- Job: side plate of a folding pocket knife. A blade and its spring slide against the inner face; a bolster and a wooden scale are fixed to the outer face.
- Datum: nose of the handle on its centreline, x toward the tail, back edge at −y.
- Outline, shared with the neighbours: nose R7 and tail R7.5, 100 mm overall, joined by tangent R1250 arcs.
- Pivot pin: 3 mm at (8.6, 1). Spring pins: 2 mm at (53.3, −5.5) and (91.7, 0).
- Scale rivets: 1.6 mm at (24.5, 0) and (76, 0), with 2.4 mm, 90° heads on the blade side. Nothing may stand proud there.
- Loads: 425 N at the pivot toward the nose and up to 425 N at the middle pin toward the tail; separately, 290 N at the middle pin toward the back.
- Sweat, rain, a little oil.
- 20,000 a year, and as many mirrored.

The steel blade rubs on this plate, so I choose brass C260: it runs well against steel and does not rust. The strip is hard-rolled, because the pin holes are heavily loaded.

At 0.8 mm thick, the middle hole sees 425 / (0.8 × 2) = 266 MPa in bearing and the pivot hole 177 MPa, against a yield near 400 MPa. The tightest place is the 1.5 mm of brass between the middle hole and the back edge, which is why softer strip will not do.

The rivet holes are countersunk on the blade side to 2.4 mm at 90°. The cone is 0.4 mm deep, half the thickness, and leaves a 0.4 mm land, so the hole does not end in a knife edge.

The plate is pierced and blanked in one die, which pays at this volume and keeps the five holes in line. The pin holes are then reamed, the rivet holes countersunk, and the piece is tumbled to take off the burrs.

CAD program (OpenSCAD, mm):

```openscad
// Lower liner.

$fn = 96;
eps = 0.01;

LENGTH = 100;
NOSE_R = 7;
TAIL_R = 7.5;
SIDE_R = 1250;
BOLSTER_L = 17.2;
LINER_T = 0.8;
PIVOT = [BOLSTER_L / 2, 1];
PIVOT_D = 3;
MIDDLE_PIN = [53.3, -5.5];
REAR_PIN = [91.7, 0];
PIN_D = 2;
RIVETS = [[24.5, 0], [76, 0]];
RIVET_D = 1.6;
RIVET_HEAD_ANGLE = 90;
HEAD_D = 2.4;

// Points from angle a up to, but not including, angle b.
function arc(centre, r, a, b, n = $fn / 2) = [
    for (i = [0 : n - 1])
        let (t = a + (b - a) * i / n)
        centre + r * [cos(t), sin(t)]
];

// Round nose and tail, joined by two long tangent arcs.
module handle_outline() {
    span = LENGTH - NOSE_R - TAIL_R;
    to_nose = SIDE_R - NOSE_R;
    to_tail = SIDE_R - TAIL_R;
    widest = (pow(span, 2) + pow(to_nose, 2) - pow(to_tail, 2)) / (2 * span);
    swell = asin(widest / to_nose);
    taper = asin((span - widest) / to_tail);
    side_x = NOSE_R + widest;
    side_y = to_nose * cos(swell);

    polygon(concat(
        arc([NOSE_R, 0], NOSE_R, 90 + swell, 270 - swell),
        arc([side_x, side_y], SIDE_R, 270 - swell, 270 + taper),
        arc([LENGTH - TAIL_R, 0], TAIL_R, taper - 90, 90 - taper),
        arc([side_x, -side_y], SIDE_R, 90 - taper, 90 + swell)
    ));
}

module make_centre_liner() {
    linear_extrude(LINER_T)
        difference() {
            handle_outline();
            translate(PIVOT) circle(d = PIVOT_D);
            for (p = [MIDDLE_PIN, REAR_PIN])
                translate(p) circle(d = PIN_D);
        }
}

module rivet_hole() {
    slope = tan(RIVET_HEAD_ANGLE / 2);
    head_depth = HEAD_D / 2 / slope;

    translate([0, 0, -eps])
        cylinder(d = RIVET_D, h = LINER_T + 2 * eps);
    translate([0, 0, LINER_T - head_depth])
        cylinder(r1 = 0, r2 = HEAD_D / 2 + eps * slope, h = head_depth + eps);
}

difference() {
    make_centre_liner();
    for (p = RIVETS)
        translate(p) rivet_hole();  // toward the blade
}
```
